We need 200,000 a year of the bearing tube that joins the two side plates of a roller chain link.

- **Datum:** middle of the tube; z along its axis.
- **Side plates:** 7.00 mm holes from z = ±4.765 to ±6.765, edges rounded 0.1 mm. The tube must neither turn nor creep in them.
- **Next link's plates:** inner faces at z = ±6.945. They should rub on the tube's ends, not on our side plates.
- **Chain pin inside:** 5.08 mm, rocking 21° under oil. At least 5.12 mm of bore must remain after pressing in.
- **Roller outside:** bore 7.20 mm, turning freely between the plates.
- **Load:** the pin presses with up to 3.5 kN, always toward the same side.
- **Assembly:** the machine can turn the tube to any angle if it finds a mark in either end.
- **Surroundings:** humid air, -5 to 80 °C.

The load always comes from one side, so a seam is acceptable if it lies opposite. That allows the tube to be wrapped from 16MnCr5 strip instead of drilled from bar, where the bore alone would waste over half the section. A 0.2 mm nick in both ends marks the seam for the machine.

The tube is case hardened for the rocking pin, whose pressure is 3,500/(5.08 × 13.58) = 51 MPa, and ground outside to 7.03 mm. That is 0.03 mm tight in the plates, and 0.05 mm once both are nickel plated. The bore is 5.18 mm, since pressing and plating close it.

At 13.78 mm long, each end stands 0.125 mm out of its plate and takes the rubbing. The lead-ins, 0.2 mm long at 25°, end within the rounded edge of the hole, so the full 1.8 mm seat still grips.

The part in FreeCAD (millimetres):

```python
"""Bushing. Wrapped from strip round a mandrel until its edges butt."""

import math

import FreeCAD as App
import Part
from FreeCAD import Vector

INNER_WIDTH = 9.53  # over the sprocket's tooth, 9.40 at least
BORE = 5.18  # 5.12 at least once the bushing is plated and pressed in
PLATE_T = 2
BUSH_HOLE = 7
NARROW_WIDTH = INNER_WIDTH + 2 * PLATE_T
BUSH_D = BUSH_HOLE + 0.03  # press fit, ground with the seam shut
BUSH_L = NARROW_WIDTH + 0.25  # the lead-ins stand out of the seats and keep the next link's plates off the side plates
BUSH_LEAD = 0.2
BUSH_LEAD_ANGLE = 25
BORE_EDGE_R = 0.1
SEAM_GAP = 0.05
SEAM_NICK = 0.2  # in both ends; the assembly machine finds the seam by it

r_in = BORE / 2
r_out = BUSH_D / 2
top = BUSH_L / 2
lead_depth = BUSH_LEAD * math.tan(math.radians(BUSH_LEAD_ANGLE))
arc_inset = BORE_EDGE_R * (1 - math.sqrt(0.5))

# Half section of the wall, counter-clockwise from the lower bore edge
p1 = Vector(r_in + BORE_EDGE_R, 0, -top)
p2 = Vector(r_out - lead_depth, 0, -top)
p3 = Vector(r_out, 0, -top + BUSH_LEAD)
p4 = Vector(r_out, 0, top - BUSH_LEAD)
p5 = Vector(r_out - lead_depth, 0, top)
p6 = Vector(r_in + BORE_EDGE_R, 0, top)
p7 = Vector(r_in, 0, top - BORE_EDGE_R)
p8 = Vector(r_in, 0, -top + BORE_EDGE_R)
upper_mid = Vector(r_in + arc_inset, 0, top - arc_inset)
lower_mid = Vector(r_in + arc_inset, 0, -top + arc_inset)

wall = Part.Face(Part.Wire([
    Part.LineSegment(p1, p2).toShape(),
    Part.LineSegment(p2, p3).toShape(),
    Part.LineSegment(p3, p4).toShape(),
    Part.LineSegment(p4, p5).toShape(),
    Part.LineSegment(p5, p6).toShape(),
    Part.Arc(p6, upper_mid, p7).toShape(),
    Part.LineSegment(p7, p8).toShape(),
    Part.Arc(p8, lower_mid, p1).toShape(),
]))
wall.rotate(Vector(0, 0, 0), Vector(0, 0, 1), SEAM_GAP / 2)
bushing = wall.revolve(Vector(0, 0, 0), Vector(0, 0, 1), 360 - SEAM_GAP)

nicks = []
for z in (-top, top):
    outline = Part.makePolygon([
        Vector(0, SEAM_NICK, z),
        Vector(0, 0, z + SEAM_NICK),
        Vector(0, -SEAM_NICK, z),
        Vector(0, 0, z - SEAM_NICK),
        Vector(0, SEAM_NICK, z),
    ])
    nicks.append(Part.Face(outline).extrude(Vector(BUSH_D, 0, 0)))
bushing = bushing.cut(nicks)

result = bushing
Part.show(result)
```
